Modules in a switch chassis lie one above the other. This part earths the top of one module's front to the underside of the next.

- Seat: a flat steel flange, 362 mm long, with a flat zone 11 mm deep.
- Opposite face: flat steel, 3.0 mm above the seat, nominal.
- The upper module slides in and out across the seat's depth, entering from the front, and must not catch or tear the part.
- Contact along nearly the whole length, at close intervals, even where the two faces aren't quite parallel.
- Indoor air up to 55 °C; contact must last through years of rest and occasional module changes.
- Yearly need: 20,000.

Contact at close intervals on uneven faces calls for many separate springs. I make one strip, 359 mm long, with 37 fingers at 9.45 mm pitch, a half-width one at each end, and 0.3 mm slits between them.

Each finger rises at the rear of a flat base, arches forward and ends free, 1.7 mm above the seat. That tip lies well below the 3.0 mm gap, so an entering module meets a ramp and not an edge. Leaving, it slides along the other slope.

The crest stands 3.66 mm high, so it is pressed down by 0.66 mm. Even if only the 4.7 mm between root and crest bends, the stress is 1.5 x 110,000 x 0.08 x 0.66 / 4.7² = 390 MPa, which spring-hard phosphor bronze, 0.08 mm thick, can bear.

The strip is stamped in a progressive die, nickel plated 2 µm, and stuck down with conductive adhesive. Each full finger also has a 1.8 mm hole.

The model, in CadQuery:

```python
"""Finger strip.

The seat lies at z = 0; y runs forward and counts from the rear edge of the module's circuit board, so the strip begins near y = 246.5.
"""

import math

import cadquery as cq

FINGER_T, FINGER_PITCH, FINGERS, FINGER_L, FINGER_SLIT = 0.08, 9.45, 37, 359, 0.3
FINGER_SECTION, FINGER_RADII = [(254, FINGER_T / 2), (246.5, FINGER_T / 2), (246.5, 2), (251.3, 3.9), (255.8, 1.7)], [1, 1, 3]
FINGER_ROOT, FINGER_HOLE, FINGER_HOLE_AT = 248, 1.8, 2.4


def bent(points, t, radii):
    """Section of sheet t thick along a middle line of clockwise bends, with their inside radii."""
    points = [cq.Vector(*p) for p in points]
    ways = [(b - a).normalized() for a, b in zip(points, points[1:])]
    normals = [cq.Vector(-way.y, way.x) for way in ways]  # towards the outside of the bends

    outer, inner = [], []
    for i, r in enumerate(radii):
        inward = (ways[i + 1] - ways[i]).normalized()
        half_turn = ways[i].getAngle(ways[i + 1]) / 2
        center = points[i + 1] + inward * ((r + t / 2) / math.cos(half_turn))
        for arcs, radius in ((outer, r + t), (inner, r)):
            arcs.append([center + d * radius for d in (normals[i], inward * -1, normals[i + 1])])

    start, end = normals[0] * (t / 2), normals[-1] * (t / 2)
    first, last = points[0] + start, points[-1] + end
    section = cq.Workplane("YZ").moveTo(first.x, first.y)
    for a, m, b in outer:
        section = section.lineTo(a.x, a.y).threePointArc((m.x, m.y), (b.x, b.y))
    section = section.lineTo(last.x, last.y)
    last = points[-1] - end
    section = section.lineTo(last.x, last.y)
    for a, m, b in reversed(inner):
        section = section.lineTo(b.x, b.y).threePointArc((m.x, m.y), (a.x, a.y))
    first = points[0] - start
    return section.lineTo(first.x, first.y).close()


(y0, z0), (y1, z1) = FINGER_SECTION[2:4]
slope = cq.Plane(origin=(0, y0, z0), xDir=(1, 0, 0), normal=(0, z0 - z1, y1 - y0))

strip = bent(FINGER_SECTION, FINGER_T, FINGER_RADII).extrude(FINGER_L / 2, both=True)

holes = (
    cq.Workplane(slope)
    .center(0, FINGER_HOLE_AT)
    .rarray(FINGER_PITCH, 1, FINGERS, 1)
    .circle(FINGER_HOLE / 2)
    .extrude(FINGER_T, both=True)
)
back_slits = (
    cq.Workplane("XY", origin=(0, FINGER_ROOT - 5, 0))
    .rarray(FINGER_PITCH, 1, FINGERS + 1, 1)
    .box(FINGER_SLIT, 5, 5, centered=(True, False, False))
)
front_slits = (
    cq.Workplane("XY", origin=(0, FINGER_ROOT, 0.5))
    .rarray(FINGER_PITCH, 1, FINGERS + 1, 1)
    .box(FINGER_SLIT, 10, 5, centered=(True, False, False))
)

result = strip.cut(holes).cut(back_slits).cut(front_slits)
```
